A toy car throws a flower of light spots on the floor below it. Your part is the clear window that forms them.

Heights are from the floor, on the axis of the opening. The ABS housing has an 18 mm round hole, its outer face at 5.5 mm and its inner ledge at 7.1 mm. Inside, the housing is 24 mm across. The part goes in from above and rests on the ledge. A clear 5 mm LED points straight down, with its tip at 17 mm. Nothing may stand below the housing's face, where it would be scratched by the floor. Children can reach it from outside, and the car gets dropped. 200,000 a year.

It has to be clear and survive drops within a child's reach, which points to polycarbonate, injection moulded in a polished tool and fed at the rim, where the mark stays hidden.

A flange of 22 mm, 1.25 mm thick, is cemented to the ledge. It is wider than the hole, so the lens cannot be pulled out downward even if the cement lets go. Below it a 17.8 mm disc centres the lens in the hole.

The upper face is a shallow dome, 18 mm across and 1.6 mm high, which gathers some of the LED's spreading light. Its top is at 10 mm, 7 mm below the LED. The lower face carries 19 small lenses of 3.2 mm, one in the middle with rings of 6 and 12 round it; each makes its own spot, and together they draw the flower. They end at 5.8 mm, 0.3 mm inside the housing's face. How sharp the spots are has to be judged on samples.

The part in OpenSCAD (millimetres):

```openscad
// Projector lens.

$fn = 96;

WALL = 1.6;
BULGE_Z = 5.5;
PROJECTOR_D = 18;

ledge = BULGE_Z + WALL;
eps = 0.01;

// Spherical cap standing on z = 0, with a root of eps below it
module dome(d, height, steps = 24) {
    radius = (d^2 / 4 + height^2) / (2 * height);
    angle = acos(1 - height / radius);
    rotate_extrude()
        polygon(concat(
            [[0, -eps], [d / 2, -eps]],
            [for (i = [0 : steps])
                let (a = angle * (1 - i / steps))
                [radius * sin(a), height - radius + radius * cos(a)]]
        ));
}

module lens() {
    translate([0, 0, ledge + 0.05])
        cylinder(d = PROJECTOR_D + 4, h = 1.25);
    translate([0, 0, ledge + 0.05 - 0.75])
        cylinder(d = PROJECTOR_D - 0.2, h = 0.75 + eps);
    translate([0, 0, ledge + 1.3])
        dome(PROJECTOR_D, 1.6);
}

module lenslet() {
    translate([0, 0, ledge - 0.7])
        rotate([180, 0, 0])
            dome(3.2, 0.6);
}

union() {
    lens();
    for (ring = [[0, 1], [3.5, 6], [6.9, 12]]) // lenslets throw a flower
        for (i = [0 : ring[1] - 1])
            rotate([0, 0, i * 360 / ring[1]])
                translate([ring[0], 0, 0])
                    lenslet();
}
```
